Two servos cross at the hip of a small humanoid, and this block holds them. It serves the left hip and, upside down, the right ankle: 600 a year.

Datum: the roll axis, where the hip's vertical axis crosses it. The roll servo points rearward, its tab plane 3 mm behind the datum. The pitch axis is 14 mm lower and 6 mm ahead; that servo points outward, its tab plane 9 mm out.

Servo: case 22.8 × 12.2 mm, 15.9 deep under the tabs, shaft 6.1 from the short end, tab holes 27.8 apart. The lead leaves the short end 11.9 mm under the tabs.

Each servo is spanned by a fork, with faces 13 mm above and 21 mm below its tab plane. The lower arm has a 3.2 mm pivot hole, its floor 23.3 mm below that plane.

Three more leads, with plugs of 2.44 × 7.62 mm, must pass from bottom to top. Load: 4.9 N and 0.107 N m in roll.

The block is two sleeves of 33 × 15.5 mm, each 20.5 mm deep, merged at right angles. With 0.2 mm of play beside each case, 1.4 mm of wall remains between the pockets.

Both short ends, where the leads come out, meet at the front inner corner. A straight duct runs there from bottom to top, 7 by 8.4 mm over all, and passes a plug before the servos go in.

Opposite each shaft a bar 5.6 mm wide crosses the pocket's floor. It is 4.4 mm thick and takes a glued 3 × 6 mm steel pin, which stands out 2.4 mm as the fork's idle pivot. Tab screws cut their own thread in 1.6 mm pilots.

It is printed in ABS filament on its plain inner face, so the pitch pocket opens upward. The duct is straight so that support can be pushed out from either end.

The part in CadQuery (millimetres):

```python
"""Cross block B."""

import math
import cadquery as cq

CASE_L = 22.8
CASE_W = 12.2
CASE_DOWN = 15.9
CASE_END = 6.1
TAB_PITCH = 27.8
CASE_MID = CASE_END - CASE_L / 2
TAB_X = (CASE_MID + TAB_PITCH / 2, CASE_MID - TAB_PITCH / 2)
PILOT = 1.6
PILOT_DEPTH = 6.8
PLAY = 0.2
LEAD_IN = 0.4
LEAD_TAPER = -35
END_PLAY = 0.6  # at each end of a pocket, under the tabs: together they pass the lead, folded against the case
GLUE_GAP = 0.1
SLEEVE_W, SLEEVE_D, SLEEVE_NEAR, SLEEVE_FAR, SLEEVE_R, SLEEVE_EDGE, SLEEVE_RIM = 15.5, 20.5, 11.5, 21.5, 3.2, 2, 0.6  # near and far: the two ends, from the axis
CHASE_T, CHASE_W, NOOK, NOOK_TOP = 2.7, 9, 9.4, 9  # ways for the leads and their plugs
CHASE_NEAR = CASE_DOWN + PLAY
CHASE_FAR = CHASE_NEAR + CHASE_T
PIVOT_BAR = 5.6  # crosses a pocket's floor and takes the pivot
DOWEL_D = 3
DOWEL_L = 6
DOWEL_OUT = 2.4
CROSS = 14
ROLL_X, PITCH_X, PITCH_Y = 3, -6, 9  # tabs of the roll servo, pitch axis, tabs of the pitch servos
DUCT_W = 8.4  # the longer side of the leads' duct, which passes a plug before the servos go in


def seat(origin, along, output):
    """A place: z is output, and x is along."""
    return cq.Location(cq.Plane(origin=origin, xDir=along, normal=output))


def block(x, y, z):
    """A box between two values on each axis."""
    return (
        cq.Workplane("XY")
        .box(x[1] - x[0], y[1] - y[0], z[1] - z[0], centered=False)
        .translate((x[0], y[0], z[0]))
    )


def across(width):
    return -width / 2, width / 2


def roll_seat(s):
    return seat((ROLL_X, 0, 0), (0, -s, 0), (1, 0, 0))


def pitch_seat(s):
    return seat((PITCH_X, s * PITCH_Y, -CROSS), (-1, 0, 0), (0, s, 0))


def sleeve():
    return (
        block((-SLEEVE_FAR, SLEEVE_NEAR), across(SLEEVE_W), (-SLEEVE_D, 0))
        .edges("|Z").fillet(SLEEVE_R)
        .edges("<Z").fillet(SLEEVE_EDGE)
        .edges(">Z").fillet(SLEEVE_RIM)
    )


def servo_pocket(depth=CHASE_FAR):
    """The room of a servo, with a lead-in, pilots for its tab screws and a nook for its lead."""
    length, width = CASE_L + 2 * END_PLAY, CASE_W + 2 * PLAY
    flare = 2 * LEAD_IN * math.tan(math.radians(-LEAD_TAPER))
    room = (
        cq.Workplane("XY", origin=(CASE_MID, 0, -LEAD_IN))
        .rect(length, width)
        .extrude(LEAD_IN - depth)
    )
    mouth = (
        cq.Workplane("XY", origin=(CASE_MID, 0, -LEAD_IN))
        .rect(length, width)
        .workplane(offset=LEAD_IN)
        .rect(length + flare, width + flare)
        .loft(ruled=True)
    )
    pilots = (
        cq.Workplane("XY", origin=(0, 0, -PILOT_DEPTH))
        .pushPoints([(x, 0) for x in TAB_X])
        .circle(PILOT / 2)
        .extrude(PILOT_DEPTH)
    )
    return (
        room
        .union(mouth)
        .union(pilots)
        .union(block((CASE_END, NOOK), across(CHASE_W), (-depth, -NOOK_TOP)))
        .cut(block(across(PIVOT_BAR), across(SLEEVE_W), (-SLEEVE_D, -CHASE_NEAR)))
    )


def pivot_pocket():
    """A servo's room, and the blind hole in which its pivot pin is glued."""
    pin = (
        cq.Workplane("XY", origin=(0, 0, -SLEEVE_D))
        .circle((DOWEL_D + GLUE_GAP) / 2)
        .extrude(DOWEL_L - DOWEL_OUT + GLUE_GAP)
    )
    lead_in = cq.Solid.makeCone(
        DOWEL_D / 2 + PLAY, DOWEL_D / 2 - PLAY, LEAD_IN, pnt=cq.Vector(0, 0, -SLEEVE_D)
    )
    return servo_pocket().union(pin.union(cq.Workplane(obj=lead_in)))


def make_cross_block_a():
    """Two crossed sleeves: the right hip and, upside down, the left ankle."""
    body = sleeve().val()
    pocket = pivot_pocket().val()
    # the front and the inner face each run plain over both sleeves
    x, y, side = ROLL_X - SLEEVE_D, PITCH_Y - SLEEVE_D, SLEEVE_D - SLEEVE_RIM
    waist = (
        block((x, x + side), (y, y + side), (SLEEVE_R - CROSS, -SLEEVE_R))
        .edges("<X and <Y")
        .fillet(SLEEVE_EDGE)
    )
    cross = (
        cq.Workplane(obj=body.moved(roll_seat(1)))
        .union(cq.Workplane(obj=body.moved(pitch_seat(1))))
        .union(waist)
        .cut(cq.Workplane(obj=pocket.moved(roll_seat(1))))
        .cut(cq.Workplane(obj=pocket.moved(pitch_seat(1))))
    )
    x, y, bar = ROLL_X - CHASE_FAR, PITCH_Y - CHASE_FAR, PIVOT_BAR / 2
    through = -CROSS - SLEEVE_W, SLEEVE_W  # the leads' duct runs straight along the floors of both pockets, ahead of the pitch pivot and inside the roll pivot
    return (
        cross
        .cut(block((x, PITCH_X - bar), (y, -bar), through))
        .cut(block((x + CHASE_T, PITCH_X - bar), (y, y + DUCT_W), through))
    )


part = make_cross_block_a()

result = part.mirror("XZ")
```
